- The finger button of a robot's slide-in battery; it works a switch that sits on the cell pack.
- Datum: the outer end of the switch's round stem, 9 mm across. The switch's body lies 3.6 mm below it.
- The battery's lid goes on afterward, from outside. Its hole is 12.8 mm wide. Round the hole the lid's inner face is 1.6 mm below the datum and its outer face 0.2 above, at the bottom of a 22 mm dish. The lid's main face is 3.4 mm above the datum.
- The button must not fall out through the lid, nor be pressed when the battery is laid on its face.
- Pressed by a fingertip, some thousands of times.
- Plastic next to the cells must meet UL 94 V-0.
- One a battery, 3,000 a year.

V-0 settles the material: flame-retardant PC-ABS, moulded in one small piece.

The button is a cap that slips over the stem and is bonded there. Its socket is 9.1 mm wide and 3 deep, opening to 9.3 so that it leaves the mould and starts easily. A closed end of 9.0 has no clearance on the 9 mm stem: moulded 0.05 tight, it meets the stem 0.05 / (0.2 / 3) = 0.75 mm short of home, more than the gap to the lid, which then presses on the flange. At 9.1 the same error still leaves 0.05 of clearance, and the cap goes home. Its underside stays 0.6 mm off the switch's body, which leaves room to press.

The top is 12 across, 0.4 clear of the lid's hole all round, and 1.5 mm thick. It stands 1.3 above the dish, where a fingertip finds it, but 1.9 below the lid's main face, so a table can't press it.

At the foot a flange of 14 mm, 1 thick, lies behind the lid. Its top is 2.0 below the datum, which leaves a gap of 2.0 − 1.6 = 0.4 mm. If the adhesive fails, the flange keeps the button in. The mould parts at this flange, and the top edge is rounded by 0.8 for the finger.

The model, in build123d:

```python
"""Battery button. A cap on the stem of the pack's switch; its flange keeps it in the lid.
z points out of the battery; z = 0 is the button's underside, 3 mm below the datum."""

from build123d import *

def turn_profile(points):
    """Revolves (radius, z) points about z into the part being built."""
    revolve(Face(Wire.make_polygon([(r, 0, z) for r, z in points])), Axis.Z, clean=False)


BUTTON_D, BUTTON_STEM = 12, (9, 3)
STEM_PLAY = 0.1  # by which the socket's closed end is wider than the stem

r, (stem, deep) = BUTTON_D / 2, BUTTON_STEM
with BuildPart() as part:
    turn_profile([(0, deep), ((stem + STEM_PLAY) / 2, deep), ((stem + STEM_PLAY) / 2 + 0.1, 0), (r + 1, 0), (r + 0.95, 1), (r, 1), (r - 0.1, deep + 1.5), (0, deep + 1.5)])
    fillet(part.edges().group_by(Axis.Z)[-1].filter_by(GeomType.CIRCLE), 0.8)

result = part.part
```
